A padded shoulder strap ends in a foot 55 mm wide, bound with tape that covers 6 mm along each edge; this part reinforces the back of that foot, against the wearer's body, so that belt tabs can be sewn to it. Measured up from the strap's end, on the left foot one tab 20 mm wide crosses the strap's middle at 18 mm, slanted 17 degrees, and one 10 mm wide crosses it at 48 mm, slanted 24 degrees, while a 10 mm screw well centred at 70 mm must stay open; the right foot has a single tab, 20 mm wide. The tabs hold each foot down against 31 N, in sweat, and 3,000 parts are needed a year.

The tabs pull on their stitches, so the base under them should be as strong as they are and lie flat on the body. Polyester webbing does both, and its woven edges need no hem.

I take stock 50 mm wide and 1 mm thick, and lay its width up the strap. From 6.5 to 56.5 mm it covers both tabs where they cross the middle, and it stops 8.5 mm short of the screw well. The length is 41 mm, and the two bindings lie 43 mm apart (55 − 12 = 43), which leaves 1 mm a side. A hot cut varies by about 0.5 mm either way: at 42.9 mm, with only 0.05 mm a side, many patches would ride up on the bindings.

It is a plain rectangle, hot-cut from the roll. The heat seals the two cut ends, and there is no waste and no tool to pay for.

The part in CadQuery (millimetres):

```python
"""Foot patch. The origin is its middle, 31.5 mm up from the strap's end; X runs across the strap, Y up it and Z away from the body."""

import cadquery as cq

FOOT_W = 55
BINDING_W = 6
WEB_T = 1
CUT_GAP = 1  # from each cut end to the binding; a hot cut varies by about 0.5 either way
FOOT_PATCH_W = 50

result = cq.Workplane("XY").box(FOOT_W - 2 * (BINDING_W + CUT_GAP), FOOT_PATCH_W, WEB_T)
```
